Please draw the shaft for a drone's outrunner motor, 1,200 a year. It ties the rotating bell to two bearings and centres the propeller. Heights are from the motor's mounting face.

- Bearings: two 695, 5 mm bore, inner rings at -3.8 to 0.2 and 4.8 to 8.8, with a spacer between. Inner rings are pressed on from below.
- Below them: a DIN 471 circlip, 5 x 0.6.
- Aluminium bell: 7 mm H7 bore from 9.6 to 13.9, then an 8 mm recess up to the propeller's seat at 15.
- Propeller: 3.5 thick, 4 mm bore. On it lies a clamping plate, 3.2 thick, 4.1 bore.
- A circuit board lies at -7.5.

The rotor lifts with 28.4 N, and a spring washer under the upper bearing adds 18 N. Torque goes from bell to propeller by screws. Speed is up to 5,200 rpm, the bell may reach 65 °C, and rain can get in.

The shaft carries lift and knocks but hardly any torque, so it needs accurate round seats and no flats or keys. It is turned in 420 stainless, hardened, and ground on its seats: hard enough for the bearing fits, and it stands rain.

The 5 mm journal is ground to j5 for a light press in both bearings. Its shoulder at 8.8 stops the upper ring, and the circlip in a 4.8 mm groove holds the lower one. Lift and washer together, 46 N, pass through that groove. A 1 mm land stands below it, and the shaft ends at -5.4, 2.1 mm clear of the board.

The bell's seat is 7.03 mm h5, at least 0.009 mm tight in the H7 bore. Aluminium outgrows steel by about 0.004 mm at 65 °C, so it stays tight. A collar, 7.8 x 1 mm, lies in the bell's recess and takes the lift positively.

The 3.96 mm pilot stands 5 mm above the seat and centres propeller and plate.

CAD program (CadQuery, mm):

```python
"""Motor shaft."""

import cadquery as cq

BEARING = (5, 13, 4)  # 695: journal j5, a light press fit drawn at its nominal size
BEARINGS_Z = (-3.8, 4.8)
HUB_Z = 15
SHAFT_SEAT = 7
SHAFT_COLLAR = 7.8
COLLAR_T = 1
PILOT_D = 4
PILOT_L = 5
SHAFT_END = -5.4
SHAFT_GRIP = 0.03  # the seat's oversize, ground to h5, in the bell's H7 bore: it stays tight in a hot bell
CLIP_GROOVE, CLIP_SLOT, CLIP_T = 4.8, 0.7, 0.6  # DIN 471, 5 mm shaft


def turned(profile):
    """A profile of (radius, z) revolved about z."""
    return cq.Workplane("XZ").polyline(profile).close().revolve(360, (0, 0), (0, 1))


def shaft_profile():
    journal, seat, pilot = BEARING[0] / 2, (SHAFT_SEAT + SHAFT_GRIP) / 2, (PILOT_D - 0.04) / 2
    shoulder, collar, flank = BEARINGS_Z[1] + BEARING[2], HUB_Z - COLLAR_T - 0.1, BEARINGS_Z[0] - CLIP_T  # the circlip bears on the groove's outer flank
    return [(0, SHAFT_END), (journal - 0.3, SHAFT_END), (journal, SHAFT_END + 0.3), (journal, flank), (CLIP_GROOVE / 2, flank), (CLIP_GROOVE / 2, flank + CLIP_SLOT),
            (journal, flank + CLIP_SLOT), (journal, shoulder), (seat - 0.15, shoulder), (seat, shoulder + 0.5), (seat, collar), (SHAFT_COLLAR / 2, collar), (SHAFT_COLLAR / 2, collar + COLLAR_T),
            (pilot, collar + COLLAR_T), (pilot, HUB_Z + PILOT_L - 0.4), (pilot - 0.4, HUB_Z + PILOT_L), (0, HUB_Z + PILOT_L)]


result = turned(shaft_profile())
```
